Needed: the long rail that runs above each track of a robot chassis and holds one side of its deck. 200 a year.

All positions are along the rail from the deck's middle, forward positive.
- Deck: 1,000 mm long, fixed from above by M8 bolts at -442.5, -147.5, 147.5 and 442.5. It must come off often.
- Three cross members, 30 mm square, meet the rail's inner side, centred at -455, 135 and 449. The middle one is held by posts; the rear one is held down.
- Clips for a stop button's lead go underneath at -280, 0 and 280, with 4.2 mm tapping screws.
- The moving track leaves at least 90 mm free below the deck.
- Load: half of 1,000 N, centred at 390.
- Rain and mud. The ends must be closable.

The rail is a beam that overhangs its middle support. The weakest section is the bolt hole at 147.5 mm, right beside that support: 500 N x 242.5 mm = 121 N m. A 30 x 30 x 2 tube of S235 keeps about 1,350 mm³ there, which gives 90 MPa against 235. It is as high as the cross members, so one flat frame carries the deck.

I saw it to 940 mm. Its rear end is then flush with the rear cross member, and the deck overhangs each end by 30 mm. The open ends take standard plugs.

The deck bolts need more thread than a 2 mm wall offers, and nobody can reach a nut inside. So the four top holes are countersunk for M8 rivet nuts, whose heads lie flush. Three 3.3 mm pilots go through the lower wall only.

CAD program (OpenSCAD, mm):

```openscad
// Deck rail.

$fn = 96;
eps = 0.01;

DECK_BOLT_PITCH = 295;
DECK_BOLTS = 4;
SQUARE_TUBE = [30, 30, 2];
SQUARE = SQUARE_TUBE[0];
FRAME_L = 940;
RIVET_NUT_D = 11;
RIVET_NUT_HEAD = 12;
RAIL_CLIP_Y = [-280, 0, 280];
CLIP_PILOT = 3.3;
DECK_BOLT_Y = [for (k = [0 : DECK_BOLTS - 1]) (k - (DECK_BOLTS - 1) / 2) * DECK_BOLT_PITCH];

module rounded_rectangle(width, height, radius) {
    offset(r = radius)
        square([width - 2 * radius, height - 2 * radius], center = true);
}

module tube_section(tube) {
    width = tube[0];
    height = tube[1];
    wall = tube[2];
    difference() {
        rounded_rectangle(width, height, 2 * wall);
        rounded_rectangle(width - 2 * wall, height - 2 * wall, wall);
    }
}

// The countersunk hole of a rivet nut, sunk from z = 0 through one wall.
module rivet_nut_seat(wall) {
    sink = (RIVET_NUT_HEAD - RIVET_NUT_D) / 2;
    rotate_extrude()
        polygon([
            [0, -wall - 1],
            [RIVET_NUT_D / 2, -wall - 1],
            [RIVET_NUT_D / 2, -sink],
            [RIVET_NUT_HEAD / 2, 0],
            [RIVET_NUT_HEAD / 2, eps],
            [0, eps]
        ]);
}

module rail() {
    difference() {
        rotate([90, 0, 0])
            linear_extrude(height = FRAME_L, center = true)
                tube_section(SQUARE_TUBE);
        for (y = DECK_BOLT_Y)
            translate([0, y, SQUARE / 2])
                rivet_nut_seat(SQUARE_TUBE[2]);
        for (y = RAIL_CLIP_Y)
            translate([0, y, -SQUARE])
                cylinder(d = CLIP_PILOT, h = SQUARE);
    }
}

rail();
```
